Two live terminals sit on the outside of a horn's steel housing, and this part keeps them off it. Datum: the two rivet axes, 16 mm apart, and the housing's outer face.

- The housing is 1 mm thick, with a 5 mm hole at each rivet. Rivets are 3 mm.
- Each terminal is 0.8 mm thick. Its pad is 8 mm wide, rounded about the rivet, and ends 4.8 mm in front of it, where a 6.3 mm tab steps up 1.5 mm.
- Inside, at one rivet, a plate has a recess 4.9 mm across and 0.8 mm deep against the housing.
- At the other rivet, the right-hand one seen from outside with the tabs pointing down, come a 2 mm plate and a live 0.4 mm spring, both with 4.9 mm holes, then a recess of the same size. This part locates them and keeps the spring off the rivet.
- Sideways and behind, stay within 5.5 mm of each rivet axis.
- A connector pushes each tab toward its rivet with 80 N.
- Spray must stay out.
- 500,000 a year.

One moulding does the insulating, locating and sealing. PA6 is tough and gives enough for tight fits.

Each terminal lies in an 8.3 mm pocket, 0.15 mm clear on each side, so it cannot turn. The floor is only 1.4 mm thick, because it lies in the rivet's grip and nylon creeps. Lips over the open end keep the terminal in its pocket, and it slides in under them. A 5 mm wide bridge joins the two pockets.

A 4.8 mm sleeve runs down each rivet. One is 1.6 mm long and ends in the plate's recess. The other is 4.0 mm long and passes through plate and spring into the recess beyond. Both stop 0.2 mm short of the bottom, so they never carry the clamp.

For sealing, the sleeve's root tapers up to 5.05 mm in the 5 mm hole, and its 2.95 mm bore is tight on the rivet. The 80 N push bears on 4.8 x 1 mm of sleeve, about 17 MPa.

The model, in CadQuery:

```python
"""Terminal insulator."""

from math import radians, tan
import cadquery as cq

WALL = 1
RIVET_X = 8
POCKET_W, POCKET_L, POCKET_WALL, POCKET_H, POCKET_FLOOR = 8.3, 5, 1, 3.7, 1.4
LIP_W, LIP_L, LIP_T, BRIDGE_W = 1, 2.8, 0.9, 5
SLEEVE_D = 4.8
SLEEVE_BORE, SLEEVE_ROOT_D = 2.95, 5.05  # the sleeves seal on the rivets, and by a tapered root in the housing
SLEEVE_LAP = 0.6
BASE_T = 2
SPRING_T = 0.4
SHORT_SLEEVE, LONG_SLEEVE = WALL + SLEEVE_LAP, WALL + BASE_T + SPRING_T + SLEEVE_LAP

outside = POCKET_W + 2 * POCKET_WALL
hollow = (
    cq.Workplane("XY", origin=(POCKET_L, 0, POCKET_FLOOR))
    .slot2D(2 * POCKET_L + POCKET_W, POCKET_W)
    .extrude(POCKET_H)
    .faces("<Z").edges().fillet(0.25)
)
lips = (  # lips over the terminal's edges
    cq.Workplane("XY", origin=(POCKET_L - LIP_L, 0, POCKET_H - LIP_T))
    .pushPoints([(0, -(POCKET_W - LIP_W) / 2), (0, (POCKET_W - LIP_W) / 2)])
    .box(LIP_L, LIP_W, LIP_T, centered=(False, True, False))
)
pocket = (
    cq.Workplane("XY", origin=(POCKET_L, 0, 0))
    .slot2D(2 * POCKET_L + outside, outside)
    .extrude(POCKET_H, taper=1)
    .faces(">Z").edges().fillet(0.3)
    .cut(hollow)
    .union(lips)
)

insulator = (
    cq.Workplane("XY", origin=(POCKET_L - BRIDGE_W / 2, 0, 0))
    .box(BRIDGE_W, 2 * RIVET_X - POCKET_W, POCKET_FLOOR, centered=(True, True, False))
    .union(pocket.translate((0, -RIVET_X, 0)))
    .union(pocket.translate((0, RIVET_X, 0)))
)
for y, length in (-RIVET_X, SHORT_SLEEVE), (RIVET_X, LONG_SLEEVE):
    sleeve = (
        cq.Workplane("XZ", origin=(0, y, 0))
        .polyline([
            (0, 0),
            (SLEEVE_ROOT_D / 2, 0),
            (SLEEVE_D / 2, -WALL),
            (SLEEVE_D / 2, -length + 0.3),
            (SLEEVE_D / 2 - 0.3, -length),
            (0, -length),
        ])
        .close()
        .revolve(360, (0, 0, 0), (0, 1, 0))
    )
    insulator = insulator.union(sleeve)
insulator = (
    insulator.copyWorkplane(cq.Workplane("XY", origin=(0, 0, POCKET_H)))
    .pushPoints([(0, -RIVET_X), (0, RIVET_X)])
    .hole(SLEEVE_BORE)
)

end = cq.Plane(origin=(POCKET_L, 0, 0), xDir=(0, 1, 0), normal=(1, 0, tan(radians(1))))
beyond = cq.Workplane(end).rect(4 * RIVET_X, 4 * RIVET_X).extrude(3 * POCKET_L)

result = insulator.cut(beyond)
```
